Crews open this lid by hand, with gloves on, to change a drone's batteries. It covers a 129 × 359 mm opening in a flat deck and closes on a 1.5 mm foam strip, 149 × 369 mm outside and 137 × 360 mm inside, that is squeezed to 1 mm. From the lid's middle, a bought hinge at one end has its knuckles 185.5 mm away and needs M3 threads at ±12 mm across, 174 mm out; the catch's keeper at the other end needs them at ±9 mm, 175 mm out, and the catch's case begins 192 mm out. Battery handles end 30 mm below the closed lid. The lid swings through 110° and sees rotor wash and dust; the yearly number is 80.

The lid has to be light, flat on its foam and clear of the fittings at both ends. I choose 1.5 mm 5052-H32 sheet, cut by laser, stiffened by two glued angles and painted, at about 0.30 kg.

Its size is 150 × 370 mm. That covers the foam by 0.5 mm all round, stays 0.5 mm off the hinge's knuckles and leaves 7 mm to the catch. It laps the opening by about 10 mm at the sides and 5.5 mm at the ends.

The sheet alone wouldn't stay flat. It is held only at its ends, 349 mm apart, and even a soft foam that pushes back with 10 kPa puts 0.12 N/mm on it along the two 6 mm wide sides. That would bow the bare sheet by 5 × 0.12 × 349⁴ / (384 × 70,000 × 42) = 8 mm, so its middle would rise by the whole 0.5 mm of squeeze and the foam there would go slack. Two aluminium angles of 15 × 15 × 1.5 mm, 330 mm long, are therefore glued along its underside, with epoxy on bare, roughened metal before painting. They raise the 42 mm⁴ to 3,450 and so cut the bow to 0.1 mm, add 0.08 kg and stay 15 mm above the handles.

Their upright legs stand 30 mm from the middle line, near the screws that hold the lid, and their flat ones point outward. Farther out, the bare sheet at the ends would bend more between angles and screws. The long edges, where the foam pushes 41.5 mm outside the upright legs, bend up by 0.06 × 41.5² × 30 / (70,000 × 0.28) = 0.16 mm. With the bow that is about 0.3 mm of the 0.5 mm, so the foam stays squeezed.

The upright legs are cut off at 45° by 10 mm at their ends. With the lid open at 110°, square ends would reach 1.5 mm into the opening and catch the batteries as they are lifted out; cut off, they stay 2 mm behind its edge.

Hinge and keeper are screwed on from above into four clinch nuts, pressed into holes that are drilled in a jig after the laser. These are 4.25 mm with a tolerance of +0.08 mm, as the nut's shank measures up to 4.22 mm and wouldn't enter a hole of 4.2 mm. The nuts lie inside the foam strip, so they don't hold the lid off its seat, and they stand only 1.5 mm down into the 30 mm above the handles.

The part in CadQuery (millimetres):

```python
"""Hatch."""

import cadquery as cq

CLINCH = (4.25, 0.9, 6.3, 1.5)       # M3 nuts: hole (+0.08), length of shank, body and its height
PLATE = 1.5
BAY_X = 372                          # middle of a side bay
COVER_W = 150
HATCH_L = 370
HINGE_Y = -188
LEAF_SCREW = (12, 14)
KEEPER_Y = 175
CATCH_SCREW = 9
ANGLE, ANGLE_T, ANGLE_L = 15, 1.5, 330  # stiffening angles: leg, thickness, length
ANGLE_X, ANGLE_CUT = 30, 10          # upright leg from the middle line; its ends, cut off to clear the opening
BOTH = (-1, 1)


def clinch_holes(points):
    """For self-clinching nuts under a plate."""
    return cq.Workplane("XY").pushPoints(points).circle(CLINCH[0] / 2).extrude(PLATE)


HATCH_LEAF = [(BAY_X + s * LEAF_SCREW[0], HINGE_Y + LEAF_SCREW[1]) for s in BOTH]
HATCH_KEEPER = [(BAY_X + s * CATCH_SCREW, KEEPER_Y) for s in BOTH]
HATCH_NUTS = clinch_holes([(x - BAY_X, y) for x, y in HATCH_LEAF + HATCH_KEEPER])

part = (
    cq.Workplane("XY")
    .box(COVER_W, HATCH_L, PLATE, centered=(True, True, False))
    .edges("|Z")
    .fillet(3)
)
for s in BOTH:  # the angles, glued to the underside
    flat = cq.Workplane("XY").center(s * (ANGLE_X + ANGLE / 2), 0).rect(ANGLE, ANGLE_L).extrude(-ANGLE_T)
    upright = cq.Workplane("XY").center(s * (ANGLE_X + ANGLE_T / 2), 0).rect(ANGLE_T, ANGLE_L).extrude(-ANGLE)
    part = part.union(flat.union(upright))
part = part.faces("<Z").edges("|X").chamfer(ANGLE_CUT)

result = part.cut(HATCH_NUTS)
```
